- Retains the outer taper roller bearing on the end of a fixed shaft, on which a robot's elbow link rocks.
- Datum: outer face of the bearing's inner ring, mm.
- Shaft: 50 diameter, ends 1 short of the datum, with an M10 thread 20 deep on its axis.
- A shim ring, 40 × 50 and 1 thick, lies on the shaft's end. The preload is right when this piece bears on shim and inner ring together.
- Inner ring: 50 bore, 64 across its rim. The rollers and cage beyond it must stay free.
- A cover that rocks with the link begins 10.25 beyond the datum.
- Thrust up to 5 kN; grease all round.
- 400 a year.

The piece has to bridge shaft and inner ring, so it is a plain disc turned from C45 with one flat face for both.

Its diameter is 62 mm. That laps the inner ring by 6 mm all round and stays 1 mm inside the ring's rim, clear of the cage. Allowing for the ring's 1 mm chamfer and the disc's own of 0.6 mm, 5 kN gives 5,000/780 = 6 MPa on that face.

The cover leaves 10.25 mm, and a normal screw head would not fit on top of a stiff disc. So the M10 screw is countersunk, flush in a disc of 9 mm, and 1.25 mm stays free. The cone is 5.7 mm deep, which leaves 3.3 mm of straight hole under it. An M10 × 25 screw then reaches 15 mm into the shaft.

The model, in OpenSCAD:

```openscad
// Link washer.

$fn = 180;

eps = 0.01;

WASHER_T = 9;
washer_d = 62;
lead = 0.6;     // every edge has a lead-in

// A hole for a countersunk screw ISO 10642 M10.
screw_d = 11;
screw_head = 22.4;

// A turned disc from z = 0 upward, with a lead-in on both edges.
module turned(d, h, c) {
    r = d / 2;
    rotate_extrude()
        polygon([
            [0, 0], [r - c, 0], [r, c],
            [r, h - c], [r - c, h], [0, h]
        ]);
}

// A countersunk through hole, down from a face at z = 0.
module countersink(depth, d, head) {
    rotate_extrude()
        polygon([
            [0, eps],
            [head / 2 + eps, eps],
            [d / 2, (d - head) / 2],
            [d / 2, -depth - eps],
            [0, -depth - eps]
        ]);
}

difference() {
    turned(washer_d, WASHER_T, lead);

    // screw hole
    translate([0, 0, WASHER_T])
        countersink(WASHER_T, screw_d, screw_head);
}
```
